- Frame of a small electric slider, round its guide and screw. x from the free end, y from the middle, z from the base.
- Machine: M3 screws from above at x 40, 140, 240, y ±17; 3 mm pins at x 50, 230, y −17.
- Rail: 11.98–12.00 mm wide, 260 long, centred at x 131, underside z 3; eleven M4 threads below, 25 mm apart, the middle one at x 131.
- Moving group: 27 wide to z 18, with a shoulder to y −14.3 from z 15, bevelled at 45° from z 16.8 up; 20.8 wide to z 30.4; 13 wide above.
- Table: 40 wide, underside z 33.6.
- Seal band: 17 × 0.1, flat at z 32.8.
- Housing at x 0: M2.5 screws at (y, z) (−16, 5), (16, 15); 2 mm dowels (±17, 10).
- Housing at x 280: screws (±16, 4.5), (±16, 12); dowels (±17, 17).
- Load: 140 N, 20 N m roll.
- 10,000 a year.

Everything that moves runs straight through, so one constant section does the job: extruded 6063-T6, sawn, milled to 280 mm and drilled.

The inside follows the moving group. The well is 28 mm wide for the 27 mm carriage, the room above it 22 mm for the 20.8 mm block, and the slot 14 mm for the 13 mm neck. One wall of the well is relieved by 0.7 mm, which leaves the shoulder 0.4 mm. The band's seat is 17.4 mm wide, so the band overlaps the slot by 1.5 mm on each side.

An extruded floor is not true enough to align a rail. A groove 12.03 mm wide and 1 mm deep is milled into it, and the rail's screws are countersunk from the base. Ledges at z 20 take the machine's screws, well under the table. One pin has a round hole and the other a slot, so an error in their spacing doesn't jam them.

The model, in CadQuery:

```python
"""Body."""

import cadquery as cq

PITCH = {2: 0.4, 2.5: 0.45, 3: 0.5, 4: 0.7}
CLEARANCE = {2: 2.2, 2.5: 2.7, 3: 3.4, 4: 4.5}
SUNK_HEAD = 8.96
LEAD_IN = 0.3
DOWEL_D = 2
DOWEL_DEPTH = 3.2
LOCATOR_D, LOCATOR_DEPTH, LOCATOR_SLOT = 3, 3, 4  # 3 H9, for the user's ISO 2338 pins
BODY_L, BODY_W, BODY_H = 280, 40, 33
LEDGE_Z, CHANNEL_W = 20, 27
FLANK_Z, FLANK_DEPTH, FLANK_BEVEL = (4.2, 18), 0.4, 0.7
SEAT_W, SEAT_Z = 17.4, 32.8  # the band lies here
SLOT_W, LIP_Z = 14, 31
ROOM_W, WELL_W, FLOOR_Z = 22, 28, 4  # upper and lower inside
WELL_Z = 17.8  # from here the well narrows at 45 degrees
RELIEF, RELIEF_Z = 0.7, 14.5  # the saddle's shoulder runs here, in the well's -y wall
MOUNT_D, MOUNT_PITCH, MOUNT_ROWS = 3.5, 100, 34
MOUNT_HOLES = [(BODY_L / 2 + k * MOUNT_PITCH, side * MOUNT_ROWS / 2) for k in (-1, 0, 1) for side in (-1, 1)]
BASE_LOCATORS = [(BODY_L / 2 + x, -MOUNT_ROWS / 2) for x in (-90, 90)]  # 3 H9 slot and hole
END_SCREWS = [(-16, 5), (16, 15)]  # y, z
END_DOWELS = [(-17, 10), (17, 10)]
DRIVE_SCREWS = [(y, z) for y in (-16, 16) for z in (4.5, 12)]
DRIVE_DOWELS = [(-17, 17), (17, 17)]
BODY_THREAD = 6.5
RAIL_X = 131
RAIL_Z = 3
RAIL_W = 12
RAIL_PITCH = 25
RAIL_THREAD = 4
RAIL_GROOVE = RAIL_W + 0.03
RAIL_HOLES = [k * RAIL_PITCH for k in range(-5, 6)]  # from the middle
RAIL_SINK = 0.1  # the screws' heads lie so far inside the base

# The outer faces that are drilled, each with its normal out of the body
UNDERSIDE = cq.Plane(origin=(0, 0, 0), xDir=(1, 0, 0), normal=(0, 0, -1))  # counts in x and -y
NEAR_END = cq.Plane(origin=(0, 0, 0), xDir=(0, -1, 0), normal=(-1, 0, 0))  # counts in -y and z
DRIVE_END = cq.Plane(origin=(BODY_L, 0, 0), xDir=(0, 1, 0), normal=(1, 0, 0))  # counts in y and z


def outline(corners):
    """A sketch through corners (u, v), or (u, v, radius) where one is rounded."""
    points = [corner[:2] for corner in corners]
    shape = cq.Sketch().polygon(points + points[:1])
    for corner in corners:
        if len(corner) == 3:
            nearest = cq.selectors.NearestToPointSelector((*corner[:2], 0))
            shape = shape.reset().vertices(nearest).fillet(corner[2])
    return shape.reset()


def both_sides(half, left=None):
    """The corners of an outline, from those of its right half, and of its left one if that differs."""
    return half + [(-u, *rest) for u, *rest in reversed(left or half)]


def drilled_depth(d, thread):
    return thread + 2 * PITCH[d]


def at(piece, plane, points):
    """The piece, with points on the plane ready for a feature."""
    return piece.copyWorkplane(cq.Workplane(plane)).pushPoints(points)


def bored(piece, plane, points, d, depth, lead_in=LEAD_IN):
    """Plain holes that go down from the plane, with their lead-in."""
    return at(piece, plane, points).cskHole(d, d + 2 * lead_in, 90, depth)


def tapped(piece, plane, points, d, thread):
    """Blind tapped holes that go down from the plane, with their lead-in and the drilled end."""
    piece = bored(piece, plane, points, d, thread, 0.2)
    return at(piece, plane, points).hole(d - PITCH[d], drilled_depth(d, thread))


def body_section():
    side, wall, well, (low, high) = BODY_W / 2, CHANNEL_W / 2, WELL_W / 2, FLANK_Z
    shell = [(side, 0, 0.5), (side, low), (side - FLANK_DEPTH, low + FLANK_BEVEL), (side - FLANK_DEPTH, high - FLANK_BEVEL), (side, high),
             (side, LEDGE_Z, 0.8), (wall, LEDGE_Z, 0.5), (wall, BODY_H, 1.5), (SEAT_W / 2 + 0.2, BODY_H), (SEAT_W / 2, SEAT_Z),
             (SLOT_W / 2, SEAT_Z, 0.4), (SLOT_W / 2, LIP_Z, 0.4), (ROOM_W / 2, LIP_Z, 0.5), (ROOM_W / 2, WELL_Z + well - ROOM_W / 2, 2)]
    plain = [(well, WELL_Z, 1), (well, FLOOR_Z, 1.5)]
    relieved = [(well + RELIEF, WELL_Z - RELIEF, 0.5), (well + RELIEF, RELIEF_Z, 0.5), (well, RELIEF_Z - RELIEF, 0.5), plain[-1]]
    return outline(both_sides(shell + plain, shell + relieved))


body = cq.Workplane("YZ").placeSketch(body_section()).extrude(BODY_L)

# the rail's seat
body = body.cut(
    cq.Workplane("XY", origin=(0, 0, RAIL_Z)).box(BODY_L, RAIL_GROOVE, FLOOR_Z, centered=(False, True, False))
)

body = at(body, cq.Plane.XY(), MOUNT_HOLES).circle(MOUNT_D / 2).cutBlind(LEDGE_Z)
body = bored(body, UNDERSIDE, [(RAIL_X + x, 0) for x in RAIL_HOLES], CLEARANCE[RAIL_THREAD], RAIL_Z,
             (SUNK_HEAD - CLEARANCE[RAIL_THREAD]) / 2 + RAIL_SINK)
body = bored(body, UNDERSIDE, [(x, -y) for x, y in BASE_LOCATORS[1:]], LOCATOR_D, LOCATOR_DEPTH, 0.2)
body = at(body, cq.Plane.XY(), BASE_LOCATORS[:1]).slot2D(LOCATOR_SLOT, LOCATOR_D).cutBlind(LOCATOR_DEPTH)

body = tapped(body, NEAR_END, [(-y, z) for y, z in END_SCREWS], 2.5, BODY_THREAD)
body = tapped(body, DRIVE_END, DRIVE_SCREWS, 2.5, BODY_THREAD)
body = bored(body, NEAR_END, [(-y, z) for y, z in END_DOWELS], DOWEL_D, DOWEL_DEPTH)
body = bored(body, DRIVE_END, DRIVE_DOWELS, DOWEL_D, DOWEL_DEPTH)

result = body
```
